A scissor lift has to stop at full height. An inductive switch senses the rim of a steel roller that runs along the floor as the deck rises, and this part holds the switch. Datum: x along the roller's path, y sideways toward the roller, z up from the floor plate.

- Roller: 100 mm across, axis at z 90, inner face at y 24. At full height its rim reaches x 0 at z 54.
- Switch: M18, with nuts; its nose stands 20 mm out from its mounting face, and it must look at the roller's face from about 4 mm.
- Floor: 6 mm plate with M6 threads at x ±16, y −28.
- Track: begins at y 22, its top at z 40.
- The stopping height should be adjustable by about 2 mm each way; near the top the deck rises 0.75 mm per millimetre of roller travel.
- Vibration from driving; 30 a year.

A switch 54 mm above the floor must not wander, or the stopping height wanders with it. I fold one angle from 4 mm mild steel, 56 mm wide, laser-cut and zinc-plated. At thirty a year that needs no tool.

The upright's front face is at y 0. The switch's nose then ends at y 20, 4 mm from the roller, and nothing reaches the track. The foot points away from the roller, 42 mm long, so its screws can be reached from the well's middle.

The switch sits in an 18.5 mm hole at z 54, and the upright ends at z 76, which leaves steel all round for the nut.

Adjustment is in the foot: two slots, 12 × 6.6 mm, along the roller's path. They let the bracket move 3 mm each way, which shifts the stopping height by just over 2 mm. The gap to the roller doesn't change with it.

The model, in build123d:

```python
"""Switch bracket."""

from build123d import *

FLOOR_Z = 40
SENSOR_Z = 94
SENSOR_D = 18
BRACKET_T, BRACKET_W, BRACKET_FOOT, BRACKET_H, BRACKET_PITCH, BRACKET_SLOT_Y, BRACKET_SLOT_L = 4, 56, 42, 76, 32, 28, 12
CLEARANCE = {3: 3.4, 4: 4.5, 5: 5.5, 6: 6.6, 8: 9, 12: 13.5, 16: 17.5}
SIDES = ENDS = (-1, 1)


def folded(points, t):
    """The edge of a sheet t thick, folded square at an inside radius t; points lie on its middle line."""
    with BuildSketch() as edge:
        with BuildLine():
            FilletPolyline(*points, radius=1.5 * t)
        trace(line_width=t)
    return edge.sketch


mid = BRACKET_T / 2
with BuildPart() as bracket:
    extrude(Plane.YZ * folded([(-BRACKET_FOOT, mid), (-mid, mid), (-mid, BRACKET_H)], BRACKET_T), BRACKET_W / 2, both=True)
    with BuildSketch():
        with Locations(*[(end * BRACKET_PITCH / 2, -BRACKET_SLOT_Y) for end in ENDS]):
            SlotOverall(BRACKET_SLOT_L, CLEARANCE[6])
    extrude(amount=BRACKET_T, mode=Mode.SUBTRACT)
    with Locations((0, 0, SENSOR_Z - FLOOR_Z)):
        Cylinder((SENSOR_D + 0.5) / 2, 4 * BRACKET_T, rotation=(90, 0, 0), mode=Mode.SUBTRACT)

result = bracket.part
```
